- Datum: centre of the hatch in a vacuum pump's oil sump, on the cover's joint face. Left and right are seen from outside.
- The cover shuts this hatch and leads sump oil through a screw-on filter to the cooler. Oil is also filled here, from above.
- Hatch: 82 wide, 145 high. M6 threads at x ±49, y −72, 0 and 72. Gasket 1 thick.
- Filter: Ø76, axis 42.5 below the centre, pointing out. 3/4-16 UNF nipple with a 10 mm end; oil enters the filter on radius 22 and returns through the nipple.
- Cooler union: M14 × 1.5, facing left, 42.5 below the centre, 25 out, seat 48 left of the filter's axis. It is tightened with a Ø30 socket.
- Filler plug: M20 × 1.5.
- Inside, a baffle hangs on two M5 screws at (±25, 35.5).
- Oil at 80 °C, 0.4 bar. 3,000 a year.

Three oil ways and a lid are wanted in one piece. A gravity die casting in A356 forms the wide passages, and straight drillings join them.

The plate is 112 × 171 and 8 thick at its screws; 0.4 bar on the hatch is only 0.04 × 82 × 145 = 476 N.

Oil leaves the sump by a Ø8 hole, 22 below the filter's axis, into a cast ring channel under the filter's intake holes. It returns through the nipple into a blind well, which a Ø7 gallery joins to the cooler union. The filter seat stands 43 out because that gallery has to pass under it. At 25 out, the Ø30 socket just clears the plate.

A cast elbow behind the upright filler thread leads new oil into the sump. The baffle's M5 threads are 10 deep, more than the plate, so a ledge outside keeps them blind.

The model, in CadQuery:

```python
"""Service cover."""

import math
import cadquery as cq

DRAFT, CAST_R = 1, 3
DIE_STOCK = 1.5
SMALL_SPOT_D = 12
SMALL_SPOT_DEPTH = 1
DRILL_POINT = 140
TAP_RUN_OUT = 3
PITCH = {4: 0.7, 5: 0.8, 6: 1, 8: 1.25, 10: 1.5}
CLEAR = {4: 4.5, 5: 5.5, 6: 6.6, 8: 9}
FILTER_THREAD = (19.05, 1.588)  # 3/4-16 UNF
PLUG_THREAD = (20, 1.5)
UNION_THREAD = (14, 1.5)
TANK_TOP = 291
HATCH_Z = 108.5
HATCH_R = 8
SERVICE_SIZE, SERVICE_T = (112, 171), 8
SERVICE_SCREWS = [(y, z) for y in (-49, 49) for z in (-72, 0, 72)]
SPIN_ON_Z = 66
SPIN_ON_SEAT = 43
SPIN_ON_D = 76
SUMP_PORT = 22
SUMP_PORT_D = 8
NIPPLE_SEAT = 38
NIPPLE_IN = 10
NIPPLE_WELL = 18
GALLERY_AT, GALLERY_FACE, GALLERY_W, GALLERY_D, UNION_SEAT_D, UNION_DEPTHS = 25, 48, 25, 7, 30, (12, 16)  # a socket goes over the union, clear of the plate
FILLER_AT, FILLER_Z, FILLER_SEAT_D, FILLER_DEPTH = 26, 146, 28, 14
TRAY_Z = 156
TRAY_SCREW = (25, -12)
TRAY_THREAD_L = 10
SIDES = (1, -1)  # right, left


def boss(at, way, d, length, draft):
    """A round boss; d holds at the top."""
    base_r = d / 2 + length * math.tan(math.radians(draft))
    return cq.Workplane(obj=cq.Solid.makeCone(base_r, d / 2, length, cq.Vector(*at), cq.Vector(*way)))


def stepped_hole(at, way, steps, point=DRILL_POINT):
    """Blind hole of (diameter, depth) steps, the last ending in the drill's point."""
    tops = [0, *(depth for _, depth in steps)]
    wall = [corner for top, (d, depth) in zip(tops, steps) for corner in ((d / 2, top), (d / 2, depth))]
    tip = (0, tops[-1] + wall[-1][0] / math.tan(math.radians(point / 2)))
    hole = cq.Workplane("XZ").polyline([(0, 0), *wall, tip]).close().revolve(360, (0, 0, 0), (0, 1, 0))
    return cq.Workplane(obj=hole.val().moved(cq.Location(cq.Plane(origin=at, normal=way))))


def core_hole(d, pitch):
    return round(d - pitch + 0.01, 1)


def tap(at, way, d, depth):
    """Blind coarse thread."""
    return stepped_hole(at, way, [(d, depth), (core_hole(d, PITCH[d]), depth + TAP_RUN_OUT * PITCH[d])])


def pad(z, at, size, r, amount, draft):
    """A rectangle with round corners, raised from a height, with drafted sides."""
    outline = cq.Sketch().rect(*size).vertices().fillet(r)
    return cq.Workplane("XY", origin=(*at, z)).placeSketch(outline).extrude(amount, taper=draft)


def edges_at(piece, z):
    """The edges that lie in the plane at a height."""
    return piece.edges().filter(lambda e: all(abs(e.positionAt(t).z - z) < 0.001 for t in (0, 0.3, 0.7)))


def cast_on(piece, feature, r=2, cut=False):
    """Adds a feature to a piece, or takes it away, and fillets the edges where the two meet."""
    joined = piece.cut(feature) if cut else piece.union(feature)
    old = cq.Compound.makeCompound(piece.edges().vals() + feature.edges().vals())
    return (
        joined.edges()
        .filter(lambda e: cq.Vertex.makeVertex(*e.positionAt(0.4).toTuple()).distance(old) > 0.001)
        .fillet(r)
    )


FILTER_BOSS = (0, SPIN_ON_Z - HATCH_Z)
GALLERY_MOUTH, FILLER_MOUTH = (-GALLERY_FACE, FILTER_BOSS[1], GALLERY_AT), (0, FILLER_Z - HATCH_Z, FILLER_AT)
TRAY_THREADS = [(side * TRAY_SCREW[0], TRAY_Z + TRAY_SCREW[1] - HATCH_Z, 0) for side in SIDES]


def filler_elbow():
    # Leads from the filler into the sump
    elbow = pad(-DIE_STOCK, (0, FILLER_MOUTH[1] - 18), (30, 18), 5, FILLER_AT + 15, 2 * DRAFT)
    return elbow.edges(">Z").fillet(CAST_R)


def service_cover_casting():
    # Parted on the stock of its joint face; y is upward
    top = SERVICE_T + SMALL_SPOT_DEPTH
    seat = SPIN_ON_SEAT + DIE_STOCK
    gallery = (
        pad(SERVICE_T, (-GALLERY_FACE / 2 - 1, FILTER_BOSS[1]), (GALLERY_FACE + 2, GALLERY_W), 4, GALLERY_AT + 11.5 - SERVICE_T, 2 * DRAFT)
        .edges(">Z")
        .fillet(2)
    )
    # leads the oil to the holes in the filter's base
    moat = boss((*FILTER_BOSS, seat), (0, 0, -1), 57, seat - top, 2 * DRAFT).cut(
        boss((*FILTER_BOSS, top), (0, 0, 1), 28, NIPPLE_SEAT + DIE_STOCK - top, 2 * DRAFT)
    )
    moat = edges_at(moat, top).fillet(CAST_R)
    moat = cast_on(moat, gallery, 1.5, cut=True)
    # keeps the baffle's threads blind
    ledge = (
        pad(top, (0, TRAY_THREADS[0][1] - 2), (2 * TRAY_SCREW[0] + 16, 24), 6, 8, 3 * DRAFT)
        .edges(">Z")
        .fillet(2)
    )
    casting = (
        pad(-DIE_STOCK, (0, 0), SERVICE_SIZE, HATCH_R, top + DIE_STOCK, 2 * DRAFT)
        .union(boss((*FILTER_BOSS, top), (0, 0, 1), SPIN_ON_D - 2, seat - top, 2 * DRAFT))
        .union(pad(top, (0, FILLER_MOUTH[1] - 14.5), (40, 34), 6, FILLER_AT + 18.5 - top, 2 * DRAFT))
        .edges(">Z")
        .fillet(CAST_R)
    )
    casting = edges_at(casting, top).fillet(2)
    for feature in (gallery, ledge):
        casting = cast_on(casting, feature, 1.5)
    return casting.cut(moat).cut(filler_elbow())


# Shuts the sump; carries the oil filter, the filler and the baffle
cover = (
    service_cover_casting()
    .cut(cq.Workplane("XY").circle(TANK_TOP / 2).extrude(-DIE_STOCK))
    .cut(cq.Workplane("XY").pushPoints(SERVICE_SCREWS).circle(CLEAR[6] / 2).extrude(SERVICE_T))
    .cut(cq.Workplane("XY", origin=(0, 0, SERVICE_T)).pushPoints(SERVICE_SCREWS).circle(SMALL_SPOT_D / 2).extrude(SMALL_SPOT_DEPTH))
)
for thread in TRAY_THREADS:
    cover = cover.cut(tap(thread, (0, 0, 1), 5, TRAY_THREAD_L))
cover = (
    cover
    .cut(cq.Workplane("XZ", origin=FILLER_MOUTH).circle(FILLER_SEAT_D / 2).extrude(-15))
    .cut(cq.Workplane("XZ", origin=FILLER_MOUTH).circle(PLUG_THREAD[0] / 2).extrude(FILLER_DEPTH))
)
# from the sump through the filter and its nipple to the cooler
cover = (
    cover
    .cut(cq.Workplane("XY", origin=(0, FILTER_BOSS[1] - SUMP_PORT, 0)).circle(SUMP_PORT_D / 2).extrude(SPIN_ON_SEAT))
    .cut(cq.Workplane("XY", origin=(*FILTER_BOSS, SPIN_ON_SEAT)).circle(SPIN_ON_D / 2).extrude(DIE_STOCK))
    .cut(cq.Workplane("XY", origin=(*FILTER_BOSS, NIPPLE_SEAT)).circle(SUMP_PORT).extrude(DIE_STOCK))
    .cut(stepped_hole((*FILTER_BOSS, NIPPLE_SEAT), (0, 0, -1), [(FILTER_THREAD[0], NIPPLE_IN + 1), (core_hole(*FILTER_THREAD), NIPPLE_WELL)]))
    .cut(cq.Workplane("YZ", origin=GALLERY_MOUTH).circle(UNION_SEAT_D / 2).extrude(-10))
    .cut(stepped_hole(GALLERY_MOUTH, (1, 0, 0), list(zip((UNION_THREAD[0], core_hole(*UNION_THREAD)), UNION_DEPTHS))))
    .cut(cq.Workplane("YZ", origin=GALLERY_MOUTH).circle(GALLERY_D / 2).extrude(GALLERY_FACE))
)

result = cover
```
